- Runner under one side of a 38 kg spraying drone; the datum is its middle.
- Two leg fittings grip it at 67 mm either side of the middle. Each has a 20.2 mm bore, 42 mm long, and a level M3 cross screw, within 20°.
- A rubber foot is pushed over each end. It covers 57 mm and keeps the runner off the ground.
- The craft's centre of mass is about 380 mm up, over the middle. It must not tip fore or aft on a 25° bank, with margin for a drifting landing.
- Hard landing: 280 N up at each foot, at worst at its very end.
- No longer than 600 mm, to stay within the folded craft.
- Mud, fertiliser, stubble.
- 6,000 a year.

Tipping sets the length. On a 25° bank the feet must reach 380 × tan 25° = 177 mm from the middle. At 500 mm overall they reach 250 mm, which moves the tipping angle to about 33° and leaves room for drift.

That reach has a price in bending. With 280 N at the very end, the span between the legs carries 280 × 183 = 51 N m. A 20 × 1.5 mm tube has a section modulus of 375 mm³, so it sees 136 MPa, half the yield of 6061-T6.

The two cross holes are 3.4 mm and lie near the level of the tube's axis, where bending stresses the wall about a third as much as at top and bottom. A plain tube, sawn, drilled in a jig and painted, does the whole job.

The model, in build123d:

```python
"""Skid tube."""

from build123d import *

LEG_Y = 67
LEG_D = 20
LEG_WALL = 1.5
SKID_LENGTH = 500
CLEAR = {3: 3.4, 4: 4.5}


def rod(radius, start, end, end_radius=None):
    """A cylinder or cone between two points."""
    way = Vector(end) - Vector(start)
    if end_radius is None:
        return Solid.make_cylinder(radius, way.length, Plane(start, z_dir=way))
    return Solid.make_cone(radius, end_radius, way.length, Plane(start, z_dir=way))


with BuildPart() as tube:
    with BuildSketch(Plane.XZ):
        Circle(LEG_D / 2)
        Circle(LEG_D / 2 - LEG_WALL, mode=Mode.SUBTRACT)
    extrude(amount=SKID_LENGTH / 2, both=True)
    add([rod(CLEAR[3] / 2, (-20, y, 0), (20, y, 0)) for y in (LEG_Y, -LEG_Y)], mode=Mode.SUBTRACT)

result = tube.part
```
